A folding chair's sling seat hangs between two of these rails, 40,000 a year, outdoors. The seat is 447 mm from front to back, and each side edge is a cloth pocket round a 4 mm rod, 5.2 mm across and 6.4 mm over the binding tape at its two ends, that must slide in from the end and not pull out sideways; in the static test the rail takes 800 N down and 2,250 N inwards, spread along it. Two aluminium bars, 18 mm thick with ends notched to 27.5 mm diameter, hold the rail from below, centred up to 192 mm either side of its middle, and each rail end takes a plastic cap pinned from underneath by an ST2.9 screw 10 mm from the end.

To hold the pocket along its whole length, the rail has a groove 6.6 mm across with a 3.4 mm mouth. The cloth passes, but the rod doesn't. An extrusion gives the groove for nothing, with rounded lips of 1 mm radius so that the mesh isn't cut.

The outside is 27.3 mm round, to sit in the notched bars for welding. In 6061-T6 with 1.8 mm walls, the combined load of 2,390 N bends it by about 95 Nm at the middle. Taken as a plain tube, that is 110 MPa against 240; beside the welds 115 remains, but the bending is lower there.

The rail is sawn to 448 mm, just longer than the seat, and the groove stays open at both ends. The 2.3 mm pilots for the cap screws stand 135° round from the groove, so they face down when the groove faces outwards and up at 45°.

The part in CadQuery (millimetres):

```python
"""Seat rail."""

import math

import cadquery as cq

FACE_Y = 210
LEG_D = 18
RAIL_D = 27.3
RAIL_WALL = 1.8
GROOVE_WALL = 1.5
GROOVE_AT, GROOVE_R, LIP_R, HOLLOW_R = 9, 3.3, 1, 0.8  # the seat's edge lies in this groove
GROOVE_TILT = 45  # above the level, with the chair open
CAP_H = 4
CAP_DEEP = 20
CAP_SCREW_L = 6.5
CAP_SCREW_AT, CAP_SCREW_TURN = CAP_DEEP / 2, 90 + GROOVE_TILT  # halfway along the spigot, and so far round from the groove: under the rail
CAP_PILOT = 2.3
RAIL_L = 2 * (FACE_Y + LEG_D - CAP_H)


def grooved_round(radius, groove_r, corner_r):
    """A circle with a round groove in its +x side, the two corners rounded."""
    # centre of the upper corner's arc, tangent to the circle and the groove
    to_axis, to_groove = radius - corner_r, groove_r + corner_r
    x = (GROOVE_AT**2 + to_axis**2 - to_groove**2) / (2 * GROOVE_AT)
    y = math.sqrt(to_axis**2 - x**2)

    # unit vectors from that centre to the two tangent points
    ox, oy = x / to_axis, y / to_axis
    gx, gy = (GROOVE_AT - x) / to_groove, -y / to_groove
    mid = math.hypot(ox + gx, oy + gy)

    outer = (x + corner_r * ox, y + corner_r * oy)
    tip = (x + corner_r * (ox + gx) / mid, y + corner_r * (oy + gy) / mid)
    inner = (x + corner_r * gx, y + corner_r * gy)

    return (
        cq.Workplane("XY")
        .moveTo(*outer)
        .threePointArc((-radius, 0), (outer[0], -outer[1]))
        .threePointArc((tip[0], -tip[1]), (inner[0], -inner[1]))
        .threePointArc((GROOVE_AT - groove_r, 0), inner)
        .threePointArc(tip, outer)
        .close()
    )


def radial(angle, radius, z):
    """A plane on a round face, looking outward."""
    a = math.radians(angle)
    way = cq.Vector(math.cos(a), math.sin(a), 0)
    return cq.Plane(origin=way * radius + cq.Vector(0, 0, z), xDir=(0, 0, 1), normal=way)


CAP_SCREWS = [radial(-CAP_SCREW_TURN, RAIL_D / 2, end * (RAIL_L / 2 - CAP_SCREW_AT)) for end in (-1, 1)]

hollow = grooved_round(RAIL_D / 2 - RAIL_WALL, GROOVE_R + GROOVE_WALL, HOLLOW_R).extrude(RAIL_L / 2, both=True)
rail = grooved_round(RAIL_D / 2, GROOVE_R, LIP_R).extrude(RAIL_L / 2, both=True).cut(hollow)

for plane in CAP_SCREWS:
    rail = rail.cut(cq.Workplane(plane).circle(CAP_PILOT / 2).extrude(-CAP_SCREW_L))

result = rail
```
